Cables pass through the middle of a robot's elbow drive, and a fixed sleeve has to keep them clear of its grease and of a hollow shaft turning at 3,500 rpm. Taking the outboard face of the arm's hub web as zero and measuring inboard, the web is 13 mm thick with a Ø35 bore, the drive's Ø36 hollow runs from there to 86 mm, and a 35 × 42 mm lip seal in the elbow housing sits from 88 to 92 mm and turns round the sleeve at up to 260°/s. Plastic cable liners of Ø32.1, 49 mm long, enter from both ends; the yearly need is 600.

Between the Ø36 hollow and the Ø32.1 liners there is room for a wall of 1.5 mm and little else, so the part is turned from C45 steel tube.

It is fixed only in the hub web. There it measures 35.05 mm for a press fit, and a Ø43 collar, 3 mm thick, stops it on the web's face. The squeeze of 0.05 on 35 mm stresses the wall with at most 300 MPa, if the hub did not give at all. The rest is Ø34.9, which leaves 0.55 mm all round to the spinning shaft.

The free end stands 4 mm past the seal. A 3 mm cone there opens the lip during assembly and ends before the lip's place. The seal's track is ground and hard-chromed against wear. The bore is finished to 32 mm over its whole length, to grip both liners.

CAD program (build123d, mm):

```python
"""J3 tube. Its free end is z = 0 and z runs outboard; the web's outboard face, the brief's zero, is at z = 96."""

import math
from typing import NamedTuple
from build123d import *

RAMP = 1  # length of the cone that leads up to a press fit
RUN = 0.1  # play of a guide, and between the parts of a bought unit


def revolved(profile):
    """A round body about z from its half section: points (r, z), or (r, z, radius) where a corner is rounded."""
    with BuildPart() as part:
        with BuildSketch(Plane.XZ) as half:
            Polygon(*[p[:2] for p in profile], align=None)
            for r, z, *radius in profile:
                if radius:
                    fillet(half.vertices().sort_by_distance((r, z, 0))[0], radius[0])
        revolve(axis=Axis.Z)
    return part.part


def machine(cuts):
    """Takes the features off the piece that is being built."""
    add([tool for cut in cuts for tool in cut.tools()], mode=Mode.SUBTRACT)


class Turned(NamedTuple):
    """A round piece about z. From start on, its outside and its bore run in steps of (diameter, end); outside corners are chamfered, small steps ramped.
    lead: the length of a cone at the start, which opens a seal's lip. bell: the radius of the bore's mouth there."""

    start: float
    outside: tuple
    bore: tuple = ()
    chamfer: float = 0.4
    lead: float = 0
    bell: float = 0

    @property
    def end(self):
        return self.outside[-1][1]

    def contour(self, inside=False):
        steps, way = (self.bore, -1) if inside else (self.outside, 1)
        points, c = [], self.chamfer
        for k, (d, end) in enumerate(steps):
            r, begin = d / 2, steps[k - 1][1] if k else self.start
            over = [way * (d - steps[n][0]) if 0 <= n < len(steps) else math.inf for n in (k - 1, k + 1)]
            points += [(r - way * c, begin), (r, begin + c)] if over[0] > 4 * c else [(r, begin + RAMP * (-2 * c <= over[0] < 0))]
            points += [(r, end - c), (r - way * c, end)] if over[1] > 4 * c else [(r, end - RAMP * (-2 * c <= over[1] < 0))]
        if self.lead and not inside:
            points[:2] = [*((r - self.lead / 5, z) for r, z in points[:2]), (points[1][0], points[1][1] + self.lead)]
        if self.bell and inside:
            points[:2] = [(points[1][0], self.start, self.bell)]
        return points

    def solid(self):
        return revolved([*self.contour(), *reversed(self.contour(True) or [(0, self.start), (0, self.end)])])


HUB_X = (80, 160)  # faces of the arm's lower hub; the upper hub, which holds this tube, has the same inboard face
HUB_PILOT = 3
HUB_WEB = 13
HUB_FLOOR = HUB_X[0] + HUB_PILOT + HUB_WEB
J3_TUBE = (35, 32)
J3_MOTOR_X = -2
COLLAR_T = 3
J3_PRESS = 0.05


def hanging_tube(tube, press, free_end, seat, collar, wider=8):
    d, bore = tube
    return Turned(free_end, ((d - RUN, seat), (d + press, collar), (d + wider, collar + COLLAR_T)), ((bore, collar + COLLAR_T),), 0.4, 3)


J3_TUBE_FORM = hanging_tube(J3_TUBE, J3_PRESS, J3_MOTOR_X + 2, HUB_FLOOR - HUB_WEB, HUB_FLOOR)
Z = Vector(0, 0, 1)


def point(frame, spot=(0, 0, 0)):
    return (frame * Pos(spot)).position


def way(frame, direction=Z):
    return (point(frame, direction) - point(frame)).normalized()


blank = J3_TUBE_FORM
cuts = ()

with BuildPart() as part:
    add(blank.solid())
    if cuts:
        machine(cuts)

result = part.part
```
